The water shell of a fermenter's exhaust condenser has three radial holes. Two take hoses; this part shuts the third for good.

- Hole: 5 mm, in a 316L tube of 14 mm outside diameter and 0.9 mm wall.
- The exhaust tube stands 2.1 mm inside the shell's wall, and water flows through that gap.
- Cooling water reaches 0.5 bar.
- Staff hold the condenser when they take it out for washing, so nothing on it may be sharp.
- It goes through steam at 121 °C for 30 minutes after each run.
- Yearly need: 200.

Only 0.05 × π/4 × 5² = 1 N presses on this plug, so strength doesn't matter. It must locate itself in the hole, weld tight and be easy to make.

I turn it solid from 316L, like the shell, and TIG weld it in. A 4.9 mm spigot centres it. The spigot is 0.9 mm long, the thickness of the shell, so the water gap behind it stays clear. The 7 mm head is wider than the hole and can't fall through. Its flat shoulder touches the round shell only along the top, and the weld fills the wedge at each side.

The head is 7 mm long, which gives the lathe something to grip while the short spigot is turned. Its outer edge has a 1 mm chamfer for the hands that hold the condenser.

CAD program (CadQuery, mm):

```python
"""Condenser plug."""

import cadquery as cq

SHELL_WALL = 0.9
STUB_D = 7
STUB_HOLE = 5
VENT_PLUG_L = 7

plug = (
    cq.Workplane("XY")
    .circle(STUB_D / 2)
    .extrude(VENT_PLUG_L)
    .faces(">Z")
    .edges()
    .chamfer(1)
)
spigot = (
    cq.Workplane("XY")
    .workplane(offset=-SHELL_WALL)
    .circle((STUB_HOLE - 0.1) / 2)
    .extrude(SHELL_WALL)
)

result = plug.union(spigot)
```
